A radiator's inlet flange overhangs the first two fins on the right, and needs a prop there. Positions run out from the tank's valve face, right of its centre, and up from the base. The fins' upright edges are 190 mm right, 2.4 mm thick, and 130 and 175 out. Farther in, the fins swell to 11.4 mm. Their top corners, rounded by 4 mm, are 1,005 and 990 up. Air rises between them and must get out. The flange's underside is 1,102 up and covers the fins' edge line from about 163 out. Its neck slants overhead: at 187 out, the underside falls from 1,102 up at 166 right to 1,066 at 114 right. A 28 mm boss sits on the prop's outer face, 146 out, 1,070 up. Allow for the full sling load on the flange, 1.6 kN upward. Outdoors, 1,000 a year.

The prop has to join a flange to two thin fin edges without closing the air's way between them. I cut it from 4 mm S235 sheet and fold it once into two wings.

The outer wing lies flat on the fins' edges. Each leg laps its fin by 24 mm, and the second leg is 15 mm longer because that fin is lower. The flange pulls at the fold, almost straight above the second fin, so that fin takes nearly the full load. Less its rounded corner, that gives 1,600 / (20 x 2.4) = 33 MPa, still low for mild steel. A 28 mm wide arch between the legs leaves the air gap open. The plate above the arch stays whole, where the boss sits.

The flange covers only the corner by the fold, about 25 mm of edge. That is enough: 1,600 / (25 x 4) = 16 MPa.

The other wing turns in beside the second fin and stiffens the plate against sideways bending. It reaches 72 mm past the fold, and its top slopes to stay about 6 mm clear of the neck.

The model, in CadQuery:

```python
"""Stay."""

import cadquery as cq

PITCH = 45
STEP = 15
TALLEST = 815
BASE = 190  # the lower shoulders above the floor
TOP_OUT = 40
INLET_RISE = 57
STAY_T, STAY_LAP, STAY_BACK, STAY_FOOT, STAY_REACH = 4, 24, 8, 24, 72  # props the flange on the first two fins
ARCH_W, ARCH_H, STAY_DROP = 28, 60, 44
TOP_Z = BASE + TALLEST + TOP_OUT
INLET_Z = TOP_Z + INLET_RISE
STAY_H = INLET_Z - BASE - TALLEST
STAY_BEND = PITCH + STAY_T
STAY_LEGS = (-STAY_H - STAY_LAP, -STAY_H - STAY_LAP - STEP)


def stay_side():
    """The stay's arched wing, on the edges of the first two fins; from the start of its bend, top edge at 0."""
    back, arch = -STAY_BEND - STAY_BACK, (PITCH - ARCH_W) / 2 - STAY_BEND
    first, second = STAY_LEGS
    apex = (arch + ARCH_W / 2, first + ARCH_H)
    return (
        cq.Workplane("XZ")
        .workplane(offset=STAY_T)
        .moveTo(arch + ARCH_W, first)
        .lineTo(arch + ARCH_W, second)
        .lineTo(0, second)
        .lineTo(0, 0)
        .lineTo(back, 0)
        .lineTo(back, first)
        .lineTo(arch, first)
        .radiusArc(apex, 2 * ARCH_H)
        .radiusArc((arch + ARCH_W, first), 2 * ARCH_H)
        .close()
        .extrude(STAY_T)
        .edges("|Y")
        .edges(cq.selectors.NearestToPointSelector((apex[0], -1.5 * STAY_T, apex[1])))
        .fillet(STAY_T)
        .edges("|Y and <X and >Z")
        .fillet(4 * STAY_T)
    )


def stay_front():
    """The stay's other wing, which arches in under the neck; from the end of its bend."""
    foot, low = STAY_FOOT - 2 * STAY_T, STAY_LEGS[1]
    tip = (STAY_REACH, STAY_LEGS[0] + ARCH_H)
    return (
        cq.Workplane("YZ")
        .workplane(offset=STAY_T)
        .moveTo(foot, low)
        .radiusArc(tip, STAY_REACH)
        .lineTo(STAY_REACH, -STAY_DROP)
        .lineTo(STAY_T, 0)
        .lineTo(0, 0)
        .lineTo(0, low)
        .close()
        .extrude(STAY_T)
    )


side, front = stay_side(), stay_front()
bend = (
    cq.Workplane("YZ")
    .center(0, 0)
    .moveTo(-1.5 * STAY_T, STAY_LEGS[1] / 2)
    .rect(STAY_T, -STAY_LEGS[1])
    .revolve(90, (0, 0, 0), (0, 1, 0))
)
stay = side.union(bend).union(front)

result = stay
```
